- Connects one end of an AAA cell to a soldered lead. The same piece is to serve at both ends of the bay, so 200,000 a year for 100,000 timers.
- Datum: the cell's axis, on the plate's face towards the cell. z points to the cell, y to the bay's floor.
- Slot in the plastic bay: z -0.4 to 0.2, 11 mm wide, open at y -3, floor at y 5.5.
- Floor: 1.2 mm thick, with a window 4 mm wide from z -0.4 to 0.6; 7 mm of free room beyond it for the lead, 0.8 mm thick.
- Positive end: ribs stop the cell's shoulder at z 1.2. Its nub is at least 0.8 mm high and must touch; a flat end must not.
- Negative end: a coil spring, 3.1 mm inside, is to be centred and soldered on. It presses with about 4 N.
- The plate must not work out of its slot. Damp kitchen air.

At 200,000 a year a progressive die pays, so the plate is blanked from 0.4 mm mild steel strip. Nickel plating keeps off rust and takes solder.

The body is 10.7 × 8.2 mm and slides into the slot with 0.3 mm of side play. One embossed dimple, 0.8 mm high, does both jobs. At the positive end it reaches a 0.8 mm nub with 0.4 mm to spare, since 0.8 + 0.8 is more than 1.2, and it stays 0.4 mm short of a flat end. At the negative end its 3.0 mm base centres the spring's 3.1 mm bore.

A tail 3 mm wide goes through the window. It has to pass straight, so it is bent only after the plate is in its slot: 60° towards the cell's middle, round a 0.5 mm inner radius. The bent tail then keeps the plate from sliding back out. A 1.2 mm eye near its end takes the lead for soldering, clear of the plastic floor. Corners are rounded to 0.5 mm.

The part in OpenSCAD (millimetres):

```openscad
// Contact plate.

$fn = 96;

THIN = 1.2;
ROOM = 0.3;
FIT = 0.1;
CORNER = 0.5;
TROUGH_W = 11;
SLOT = 0.6;
PLATE_W = TROUGH_W - ROOM;
PLATE_H = 8.2;
PLATE_T = 0.4;
// reached by the shortest nub of 0.8, not by a flat end
DIMPLE_R = 1.5;
DIMPLE_TOP = 0.6;
DIMPLE_H = 0.8;
TAIL_W = 3;
TAIL_L = 11.5;
EYE_D = 1.2;
EYE_Y = 10;
BEND_Y = TROUGH_W / 2 + THIN - SLOT;
BEND_R = 0.5;
BEND_ANGLE = 60;
BEND_L = BEND_ANGLE * PI / 180 * (BEND_R + PLATE_T / 2);
EPS = 0.01;

// where the tail's end goes
module bent() {
    translate([0, BEND_Y, BEND_R])
        rotate([BEND_ANGLE, 0, 0])
            translate([0, -BEND_Y - BEND_L, -BEND_R])
                children();
}

// the cone runs on below its base by EPS
module dimple(inset = 0) {
    slope = (DIMPLE_R - DIMPLE_TOP) / DIMPLE_H;
    translate([0, 0, -EPS])
        cylinder(
            h = DIMPLE_H + EPS,
            r1 = DIMPLE_R - inset + slope * EPS,
            r2 = DIMPLE_TOP - inset
        );
}

// the tail's root is rounded into the plate but ends square at the bend
module plate_outline() {
    difference() {
        offset(r = -CORNER) offset(delta = CORNER)
            offset(r = CORNER) offset(delta = -CORNER)
                union() {
                    translate([0, (TROUGH_W - PLATE_H) / 2])
                        square([PLATE_W, PLATE_H], center = true);
                    translate([-TAIL_W / 2, 0])
                        square([TAIL_W, BEND_Y + 2 * CORNER]);
                }
        translate([-TAIL_W, BEND_Y])
            square(2 * TAIL_W);
    }
}

// plate with a solder tail; its dimple meets the cell or centres the spring
module plate() {
    difference() {
        union() {
            translate([0, 0, -PLATE_T])
                linear_extrude(PLATE_T)
                    plate_outline();
            dimple();
        }
        translate([0, 0, -PLATE_T])
            dimple(FIT);
    }
}

// side view of the bend about its axis, run on by EPS into the plate and the tail's end
function bend_arc(r) = let (steps = ceil($fn * BEND_ANGLE / 360)) [
    [-EPS, -r],
    for (i = [0 : steps])
        let (a = BEND_ANGLE * i / steps) r * [sin(a), -cos(a)],
    r * [sin(BEND_ANGLE), -cos(BEND_ANGLE)] + EPS * [cos(BEND_ANGLE), sin(BEND_ANGLE)]
];

// once the plate is in its slot, its tail is bent over behind the trough
module bend() {
    inner = bend_arc(BEND_R);
    translate([0, BEND_Y, BEND_R])
        rotate([90, 0, 90])
            linear_extrude(TAIL_W, center = true)
                polygon(concat(
                    bend_arc(BEND_R + PLATE_T),
                    [for (i = [len(inner) - 1 : -1 : 0]) inner[i]]
                ));
}

module tail_end() {
    translate([0, 0, -PLATE_T])
        linear_extrude(PLATE_T)
            difference() {
                hull() {
                    translate([-TAIL_W / 2, BEND_Y + BEND_L])
                        square([TAIL_W, TAIL_L - BEND_Y - BEND_L - CORNER]);
                    for (side = [-1, 1])
                        translate([side * (TAIL_W / 2 - CORNER), TAIL_L - CORNER])
                            circle(r = CORNER);
                }
                translate([0, EYE_Y])
                    circle(d = EYE_D);
            }
}

union() {
    plate();
    bend();
    bent() tail_end();
}
```
